- Outer cover on the belt side of a robot arm's elbow; the most visible joint, seen from close by.
- Datum: elbow axis; x to the rear, y up the arm, z outward from the arm's middle plane.
- Metal cheek: outer face at z 36, radius 41 round the axis and 21 round the motor at (75, -21), with an M3 thread at (52, -16). Behind the motor its edge runs straight down to x 99 at y -50.
- Pulley and belt reach z 45.5. A bridge over them has its top at z 49 and M3 threads at (1, 11) and (-5.5, -7.5). Its upper end reaches 41.3 from the axis.
- The upper arm comes in from below, x 51 to 99, up to z 36.
- In front, the space out to z 30 must stay open for the forearm's joint and its loose cable, which swing through 140°. From 45.5 off the axis the forearm itself sweeps past, out to z 36 and, from 64 on, to z 53 as it rolls.
- A matching cover meets it at the middle plane behind.
- Carries only itself and knocks; splashed.
- Make two a year. The shape may change after users' trials.

The cover is a pear drawn round the cheek: radii 44 and 24 with a 2.5 wall, 0.5 clear of the cheek's rounds and 0.2 of the bridge's upper end. It is 52 deep, so its inside at 49.5 clears the bridge by 0.5.

In front the side wall is cut away up to z 32, leaving the forearm's joint and its cable free. The rest of the wall, at radius 44, passes the forearm with 1.5 to spare. A second cut up to 36.5 lets the upper arm in. It reaches up to y -19, because the cheek's edge widens toward the arm: there the wall still clears it by 0.5, but at y -24 the metal would stand 0.1 inside the wall. The matching cover's designer is asked to end its cut at y -19 too, or their edges step by 5 where they meet behind. Behind, the wall runs to within 0.15 of the middle plane and closes round the motor.

Three screws hold it. Two go into the bridge through short pads that fill the last half millimetre. The third has a boss down to the cheek and a sunk seat. Each bears on metal, so tightening does not bend the face.

It is printed in resin, whose fine surface needs only sanding before paint. No mould means a new shape costs one print.

The model, in CadQuery:

```python
"""Elbow cover."""

import math
import cadquery as cq

J3_AHEAD = 80
WALL = 2.5
CLEAR = {2: 2.4, 2.5: 2.9, 3: 3.4, 4: 4.5, 5: 5.5, 6: 6.6, 8: 9}  # ISO 273
BELT_PITCH = 3
SMALL_TEETH, LARGE_TEETH, WRIST_TEETH = 16, 48, 24
BELT_TEETH = {1: 89, 2: 109, 3: 85, 5: 53}
ARM_X = -5
RIB_SCREW_X = 18
ELBOW_R, ELBOW_END_R, ELBOW_HALF, ELBOW_RIM, ELBOW_SHUT, J3_MOTOR_ANGLE = 44, 24, 52, 32, 30, -15.5
ELBOW_SCREWS = [(1, 11), (-5.5, -7.5), (52, -16)]
ELBOW_CHEEK_OUT = 36


def polar(r, angle, centre=(0, 0)):
    return centre[0] + r * math.cos(math.radians(angle)), centre[1] + r * math.sin(math.radians(angle))


def outline(circles, z, grow=0):
    """The outline at height z of a string drawn counterclockwise round two circles (x, y, r)."""
    (ax, ay, ra), (bx, by, rb) = circles
    along = math.degrees(math.atan2(by - ay, bx - ax))
    lean = math.degrees(math.acos((ra - rb) / math.hypot(bx - ax, by - ay)))
    a, b = (ax, ay), (bx, by)
    ra, rb = ra + grow, rb + grow
    return (
        cq.Workplane("XY", origin=(0, 0, z))
        .moveTo(*polar(ra, along - lean, a))
        .lineTo(*polar(rb, along - lean, b))
        .threePointArc(polar(rb, along, b), polar(rb, along + lean, b))
        .lineTo(*polar(ra, along + lean, a))
        .threePointArc(polar(ra, along + 180, a), polar(ra, along - lean, a))
        .close()
    )


def block(x0, x1, y0, y1, z0, z1):
    return cq.Workplane("XY").box(x1 - x0, y1 - y0, z1 - z0, centered=False).translate((x0, y0, z0))


def disc(d, z0, z1, points=((0, 0),)):
    return cq.Workplane("XY", origin=(0, 0, z0)).pushPoints(points).circle(d / 2).extrude(z1 - z0)


def centres(axis):
    """Distance between the pulleys of that axis's belt."""
    r1, r2 = [n * BELT_PITCH / (2 * math.pi) for n in (WRIST_TEETH if axis == 5 else LARGE_TEETH, SMALL_TEETH)]
    c = 60
    for _ in range(20):
        a = math.asin((r1 - r2) / c)
        c = (BELT_TEETH[axis] * BELT_PITCH - r1 * (math.pi + 2 * a) - r2 * (math.pi - 2 * a)) / (2 * math.cos(a))
    return c


def cover_bosses(cover, points, low, face):
    """Screw bosses from a side cover's face down to the frame, with sunk seats for button heads."""
    return (
        cover.union(disc(7, low, face - 1, points))
        .union(disc(9.4, face - 3.5, face - 1, points))
        .cut(disc(CLEAR[3], low, face, points))
        .cut(disc(6.2, face - 1.5, face, points))
    )


def dish(circles, half):
    """A flat-faced cover from the middle of the link out to half."""
    return (
        outline(circles, 0.15)
        .extrude(half - 0.15)
        .faces(">Z")
        .edges()
        .fillet(3)
        .cut(outline(circles, 0, -WALL).extrude(half - WALL))
    )


J3_MOTOR = polar(centres(3), J3_MOTOR_ANGLE)
ELBOW = [(0, 0, ELBOW_R), (*J3_MOTOR, ELBOW_END_R)]
TAIL_END = J3_AHEAD + ARM_X + RIB_SCREW_X + 6


def elbow_shell():
    return (
        dish(ELBOW, ELBOW_HALF)
        .cut(block(-60, ELBOW_SHUT, -60, 60, 0, ELBOW_RIM))  # the forearm's joint swings here
        .cut(block(ELBOW_SHUT - 10, TAIL_END + 5, -60, -19, 0, ELBOW_CHEEK_OUT + 0.5))  # the upper arm comes in here, and the cheek widens toward it
    )


cover = cover_bosses(elbow_shell(), ELBOW_SCREWS[2:], ELBOW_CHEEK_OUT, ELBOW_HALF)
cover = cover.union(disc(8, ELBOW_HALF - WALL - 0.5, ELBOW_HALF - 1, ELBOW_SCREWS[:2]))
cover = cover.cut(disc(CLEAR[3], 0, ELBOW_HALF, ELBOW_SCREWS[:2]))

result = cover
```
